We need the load-carrying body of a 16,000 rpm centrifuge rotor, 500 a year. Heights are from the bench plane.

- Six bottles, 62 x 122 mm (125 at most), lean 25° with floor centres at radius 109.6, height 17.9. Each pulls 76 kN.
- Spindle: 32 mm guide, then a 14°-a-side cone to 24 mm at height 46.
- Steel drive insert, fitted from above: 26 mm shank from 52 to 107, then M30 x 1.5 to 125.
- Lid: 174 mm flange seated at 160; 161.8 mm spigot, 9 deep, O-ring groove from 153.6 to 156.8.
- Underneath, a 0.8 mm sheet cover, 154 to 286 mm across, flat to 186, then rising at 27°. Its rim must be held.

It is hand-carried (120 N), washed and autoclaved. Keep 250 mL of spill outboard of the lid seal, and the mass under 10 kg.

Spinning metal loads itself, so strength per weight decides: 7075-T6, die-forged, turned, then milled on five axes and hard anodised.

The cavities are 62.4 mm bores with R12 floors, so the bottles are backed closely and the floor corners stay smooth. The outer cone runs parallel to them, leaving 9.4 mm of wall. Six tapered pockets between the cavities save about 1.8 kg; without them the body would pass 10 kg.

The spindle taper is cut in a 46 mm hub that hangs inside an undercut, away from the cavity load. The mouth is 162 mm, with a 3.7 mm straight land that covers the 3.2 mm O-ring groove. Below it an annulus 226 mm across holds about 0.29 litre outboard of the seal.

The collar overhangs the neck by about 12 mm for fingers. Underneath, a groove behind the skirt's lip catches the cover's rim by 0.5 mm a side.

The part in FreeCAD (millimetres):

```python
"""Body."""

import FreeCAD as App
import Part
from FreeCAD import Vector
from math import asin, cos, radians, sin, tan

PLACES, FIRST_CAVITY, LEAN = 6, 30, 25
BOTTLE_D = 62
CAVITY_D, CAVITY_LEAD_IN = BOTTLE_D + 0.4, 0.5
CAVITY_R, CAVITY_Z = 65, 113.5  # a point on a cavity's axis, just below its mouth
CAVITY_DEPTH, CAVITY_FILLET, CAVITY_RUN_OUT = 105.5, 12, 15  # largest radius 134
HEIGHT, BASE_D, BASE_Z, SKIRT_Z = 160, 304, 23, 14
CONE_TOP, NECK_ROOT_D, NECK_FILLET = 115, 203, 4.5
COLLAR_D, COLLAR_Z, COLLAR_FILLET = 236, 125.5, 7
MOUTH_D, MOUTH_LEAD_IN, LIP_T = 162, 3, 7
ANNULUS_D, ANNULUS_Z, ANNULUS_TOP = 226, 133, 155.5  # keeps a burst bottle's liquid off the seal
BOWL_D, BOWL_SLOPE, BOWL_Z, BOWL_WALL_SLOPE, BOWL_FILLET = 172, 30, 97, 45, 3
TROUGH_D, TROUGH_Z, TROUGH_R = 66, 85, 6  # round the post; it eases the webs between the cavities
POST_D, POST_Z = 41, 127
FOOT_OD, FOOT_ID, FOOT_FILLET, FOOT_SLOPE, UNDERCUT_D, UNDERCUT_Z, SKIRT_W = 186, 146, 8, 27, 92, 52, 3
HUB_D, HUB_Z, GUTTER_R = 46, 19, 8  # it hangs clear of the load, so its taper keeps its size at top speed
POCKET_FOOT, POCKET_FLOOR, POCKET_FILLET, POCKET_EDGE = (0, 5, 147, 18, 10), (108, 8, 108, 9, 9), 6.5, 1
COVER_D = 286
COVER_T = 0.8
COVER_CATCH = 0.5
GROOVE_R = 1
GUIDE_D, GUIDE_PLAY, TAPER, SPINDLE_TOP_D, SPINDLE_TOP_Z = 32, 0.1, 14, 24, 46
ADAPTOR_Z = SPINDLE_TOP_Z + 6
SHOULDER_Z = 107
SHANK_HOLE = 26.6
POST_THREAD = 30
POST_RELIEF_W = 3


def run(rise, angle):
    return rise * tan(radians(angle))


def outline(corners):
    """A closed wire through corners (u, v) or (u, v, fillet radius)."""
    points = [Vector(c[0], c[1], 0) for c in corners]
    bends = []
    for i, corner in enumerate(corners):
        p = points[i]
        if len(corner) < 3:
            bends.append((p,))
            continue
        radius = corner[2]
        back = (points[i - 1] - p).normalize()
        ahead = (points[(i + 1) % len(points)] - p).normalize()
        half = back.getAngle(ahead) / 2
        length = radius / tan(half)
        middle = p + (back + ahead).normalize() * (radius / sin(half) - radius)
        bends.append((p + back * length, middle, p + ahead * length))
    edges = []
    for i, bend in enumerate(bends):
        edges.append(Part.LineSegment(bends[i - 1][-1], bend[0]).toShape())
        if len(bend) == 3:
            edges.append(Part.Arc(*bend).toShape())
    return Part.Wire(edges)


def cone_r(z):
    return BASE_D / 2 - run(z - BASE_Z, LEAN)


def cavity_floors():
    """The middle of each cavity's floor, z along its axis."""
    lean = App.Placement(Vector(CAVITY_R, 0, CAVITY_Z), App.Rotation(Vector(0, 1, 0), -LEAN))
    down = App.Placement(Vector(0, 0, -CAVITY_DEPTH), App.Rotation())
    return [App.Placement(Vector(0, 0, 0), App.Rotation(Vector(0, 0, 1), FIRST_CAVITY + k * 360 / PLACES)) * lean * down for k in range(PLACES)]


def underside(r, below=0):
    """The point at that radius on the cone under the cavities, or square to it and that far below."""
    return r + below * sin(radians(FOOT_SLOPE)), COVER_T + run(r - FOOT_OD / 2, FOOT_SLOPE) - below * cos(radians(FOOT_SLOPE))


def pocket_corners(wall, outer_r, nose, corner):
    """A section of the weight-saving pocket between two cavities."""
    half = 180 / PLACES
    apex = (CAVITY_D / 2 + wall) / sin(radians(half))
    centre_r = outer_r - corner
    back = centre_r * cos(radians(half) - asin((CAVITY_D / 2 + wall + corner) / centre_r)) + corner
    return [(apex, 0, nose), (back, -run(back - apex, half), corner), (back, run(back - apex, half), corner)]


def pocket_room():
    sections = [outline(pocket_corners(*sizes)).translated(Vector(0, 0, z)) for z, *sizes in (POCKET_FOOT, POCKET_FLOOR)]
    room = Part.makeLoft(sections, True, True)
    return room.makeFillet(POCKET_FILLET, [e for e in room.Edges if e.CenterOfMass.z > POCKET_FLOOR[0] - 0.01])


def drive_hole():
    """From the hub's end up to the top of the post."""
    guide, thread = (GUIDE_D + GUIDE_PLAY) / 2, POST_THREAD / 2
    return [(guide + run(3, 30), HUB_Z), (guide, HUB_Z + 3), (guide, SPINDLE_TOP_Z - run(guide - SPINDLE_TOP_D / 2, 90 - TAPER)), (SPINDLE_TOP_D / 2, SPINDLE_TOP_Z),
            (SPINDLE_TOP_D / 2, ADAPTOR_Z - 3), (SHANK_HOLE / 2, ADAPTOR_Z - 1, 2), (SHANK_HOLE / 2, SHOULDER_Z),
            (thread + 0.2, SHOULDER_Z, 0.5), (thread + 0.2, SHOULDER_Z + POST_RELIEF_W), (thread, SHOULDER_Z + POST_RELIEF_W + 0.2), (thread, POST_Z)]


def body_section():
    skirt_r, bowl_top = BASE_D / 2 - run(BASE_Z - SKIRT_Z, LEAN), BOWL_Z + run((BOWL_D - TROUGH_D) / 2, BOWL_SLOPE)
    groove_r, groove_w = COVER_D / 2 + GROOVE_R, 2 * GROOVE_R + 0.1
    lip = underside(COVER_D / 2 - COVER_CATCH - (groove_w - COVER_T) * sin(radians(FOOT_SLOPE)), groove_w)
    return outline([
        # foot ring, the cover's groove, skirt, cone, neck and collar
        (FOOT_ID / 2, COVER_T, 3), (FOOT_OD / 2, COVER_T, FOOT_FILLET), (*underside(groove_r), GROOVE_R), (*underside(groove_r, groove_w), GROOVE_R), lip,
        (skirt_r - SKIRT_W, SKIRT_Z, 1), (skirt_r, SKIRT_Z, 1.5), (BASE_D / 2, BASE_Z, 2),
        (cone_r(CONE_TOP), CONE_TOP, 3), (NECK_ROOT_D / 2, COLLAR_Z, NECK_FILLET),
        (COLLAR_D / 2, COLLAR_Z, 1.5), (COLLAR_D / 2, HEIGHT, COLLAR_FILLET),
        # mouth, spill annulus, bowl, trough and post
        (MOUTH_D / 2 + run(MOUTH_LEAD_IN, 35), HEIGHT), (MOUTH_D / 2, HEIGHT - MOUTH_LEAD_IN), (MOUTH_D / 2, HEIGHT - LIP_T, 0.3),
        (ANNULUS_D / 2, ANNULUS_TOP, 5), (ANNULUS_D / 2, ANNULUS_Z, 5), (BOWL_D / 2 + run(ANNULUS_Z - bowl_top, 90 - BOWL_WALL_SLOPE), ANNULUS_Z, 1),
        (BOWL_D / 2, bowl_top, BOWL_FILLET), (TROUGH_D / 2, BOWL_Z, 3), (TROUGH_D / 2, TROUGH_Z, TROUGH_R), (POST_D / 2, TROUGH_Z, TROUGH_R), (POST_D / 2, POST_Z, 1),
        # drive hole, hub and undercut
        *drive_hole()[::-1], (HUB_D / 2, HUB_Z, 1), (HUB_D / 2, UNDERCUT_Z, GUTTER_R), (UNDERCUT_D / 2, UNDERCUT_Z, GUTTER_R)])


def cut_edges(shape, low, high):
    """The edges between two heights that a cut left in the turned faces, which have only lines and circles of their own."""
    return [e for e in shape.Edges if low <= e.CenterOfMass.z <= high and not isinstance(e.Curve, (Part.Line, Part.Circle))]


cavity = Part.makeCylinder(CAVITY_D / 2, CAVITY_DEPTH + CAVITY_RUN_OUT)
cavity = cavity.makeFillet(CAVITY_FILLET, [min(cavity.Edges, key=lambda e: e.CenterOfMass.z)])
pocket = pocket_room()

section = Part.Face(body_section())
section.rotate(Vector(0, 0, 0), Vector(1, 0, 0), 90)
body = section.revolve(Vector(0, 0, 0), Vector(0, 0, 1), 360)
body = body.cut([cavity.transformed(floor.toMatrix()) for floor in cavity_floors()])
body = body.makeChamfer(CAVITY_LEAD_IN, cut_edges(body, BOWL_Z, HEIGHT))
body = body.cut([pocket.rotated(Vector(0, 0, 0), Vector(0, 0, 1), FIRST_CAVITY - 180 / PLACES + k * 360 / PLACES) for k in range(PLACES)])
body = body.makeFillet(POCKET_EDGE, cut_edges(body, 0, underside(COVER_D / 2)[1]))

result = body
Part.show(result)
```
